Design the propeller for an 870 g electric aircraft; it sits behind the body and pushes. We need 3,000 a year.

The motor gives 0.16 N m at about 10,000 rpm and turns clockwise seen from behind. We want about 7 N of thrust at standstill and a level speed of 70 km/h.

Datum: the face of the driving flange, 19 mm across. A 5 mm stem stands 16 mm out of it and must also hold a 1 mm washer and a 6.2 mm lock nut. The body ends 15 mm ahead of the flange face, and the wing's trailing edge is nearly as close.

The aircraft lands on grass, where a blade may hit the ground. Users replace propellers themselves.

Speed sets the pitch. At radius 76 mm the blade stands at 18 degrees, so it advances 2π x 76 x tan 18° = 155 mm per turn. At 10,000 rpm that is 26 m/s, or 93 km/h, leaving room for slip above 70 km/h. Two blades span 203 mm; the thrust is to be tested.

I mould it in nylon with 30 per cent glass: stiff enough to hold its twist, and quick to repeat. With 3.5 N per blade acting 75 mm out, bending beside the hub is at most 3.5 x 69 / 5.4 mm³ = 45 MPa, with the section taken as a triangle. The blade is nearly 4 mm thick there and thins to 1 mm at the tip.

The widest chord, 16.5 mm, lies at radius 40 mm. The blades reach only 1 mm ahead of the hub's face and clear the body by 14 mm.

The hub is 12 mm across and 8 mm thick. Plastic enters through its centre so both blades fill alike; drilling the 5.1 mm bore removes the sprue.

The model, in CadQuery:

```python
"""Propeller."""

import math
import cadquery as cq

GLUE = 0.1  # play of the bore on the stem; nothing is glued here
STEM = (5, 16)
HUB = (12, 8)
BLADE = [(4, 8, 22, 4), (16, 11, 33, 3.4), (28, 14.5, 37, 2.8), (40, 16.5, 31, 2.4), (52, 16, 25, 2.1), (64, 14, 21, 1.8), (76, 11, 18, 1.5), (89, 7.5, 15, 1.2), (101.6, 3, 13, 1)]  # 8 x 6 inch: radius, chord, angle, thickness
BLADE_EDGE = 0.9


def polar(radius, degrees):
    return radius * math.cos(math.radians(degrees)), radius * math.sin(math.radians(degrees))


def blade():
    sections = []
    for radius, chord, angle, thick in BLADE:
        edge = BLADE_EDGE / 2 / math.cos(math.radians(angle))
        nose, tail = polar(-chord / 2, angle), polar(chord / 2, angle)
        along, across = polar(-0.15 * chord, angle), polar(BLADE_EDGE / 2 - thick, angle + 90)
        back = [
            (nose[0], nose[1] - edge),
            (along[0] + across[0], along[1] + across[1]),
            (tail[0], tail[1] - edge),
        ]
        section = (
            cq.Workplane("YZ", origin=(radius, 0, HUB[1] / 2))
            .spline(back, parameters=[0, 0.4, 1])
            .lineTo(tail[0], tail[1] + edge)
            .lineTo(nose[0], nose[1] + edge)
            .close()
        )
        sections.append(section.val())
    return cq.Workplane(obj=cq.Solid.makeLoft(sections))


def make_propeller():
    """A two-blade pusher; z points aft."""
    one_blade = blade()
    bore = cq.Workplane("XY").circle((STEM[0] + GLUE) / 2).extrude(HUB[1])
    return (
        cq.Workplane("XY", origin=(0, 0, HUB[1] / 2))
        .circle(HUB[0] / 2)
        .extrude(HUB[1] / 2, both=True, taper=1)
        .union(one_blade)
        .union(one_blade.rotate((0, 0, 0), (0, 0, 1), 180))
        .cut(bore)
    )


result = make_propeller()
```
